Vacuum for four suction cups has to be shared out on a gripper frame. Design the block that does it.

It lies on a 60 mm wide aluminium beam with a slot along its middle, and is held there by M8 slot nuts. Six things screw into it, all with G1/8 threads: the hose fitting from the ejector, a vacuum switch, and a hose fitting for each of the four cups. The fittings are 14 mm across flats and need room for a spanner. The switch is 56 mm long and should lie along the beam. The cups' hoses should all leave to one side.

The vacuum is 85 kPa at most. Wood dust may come in with the air, so avoid pockets where it settles. 300 are needed each year.

One straight bore joins everything. It runs the whole length of the block, 8.8 mm wide, which is the core of a G1/8 thread. Both ends are tapped, one for the ejector's hose and one for the switch. The bore can be blown through when they are out.

Four ports enter it from one long side, 24 mm apart. That leaves 10 mm between the flats of the fittings for a thin spanner. The thread ends before the gallery, and only the drill breaks into it.

The block is 120 x 40 x 25 mm, sawn from 6061-T6 flat bar, so its outside needs no milling. Two 9 mm holes, 96 mm apart, lie over the beam's slot. The gallery is set 14 mm to the side of them, which leaves 5 mm of wall between screw hole and vacuum.

Toward the hoses the block ends 28 mm from the slot, just inside the beam's edge.

The model, in CadQuery:

```python
"""Manifold."""

import cadquery as cq

CLEAR = {3: 3.4, 4: 4.5, 5: 5.5, 6: 6.6, 8: 9, 10: 11, 12: 13.5, 16: 17.5, 20: 22}
G18 = (9.728, 0.907)
G18_CORE = round(G18[0] - G18[1], 1)

MANIFOLD = (120, 40, 25)
GALLERY_Y = 14
MANIFOLD_Y = (-12, MANIFOLD[1] - 12)
PORT_DEPTH = 9
PORT_DRILLED = PORT_DEPTH + 3 * G18[1]

manifold = cq.Workplane("XY", origin=(0, MANIFOLD_Y[0], 0)).box(*MANIFOLD, centered=(True, False, False))

# manifold screws
manifold = (
    manifold.faces(">Z")
    .workplane(origin=(0, 0, MANIFOLD[2]))
    .pushPoints([(-48, 0), (48, 0)])
    .hole(CLEAR[8])
)

# gallery, with an end port at each end
manifold = (
    manifold.faces(">X")
    .workplane(origin=(MANIFOLD[0] / 2, GALLERY_Y, MANIFOLD[2] / 2))
    .cboreHole(G18_CORE, G18[0], PORT_DEPTH)
    .faces("<X")
    .workplane(origin=(-MANIFOLD[0] / 2, GALLERY_Y, MANIFOLD[2] / 2))
    .hole(G18[0], PORT_DEPTH)
)

# cup ports
manifold = (
    manifold.faces(">Y")
    .workplane(origin=(0, MANIFOLD_Y[1], MANIFOLD[2] / 2))
    .pushPoints([(x, 0) for x in (-36, -12, 12, 36)])
    .cboreHole(G18_CORE, G18[0], PORT_DEPTH, PORT_DRILLED)
)

result = manifold
```
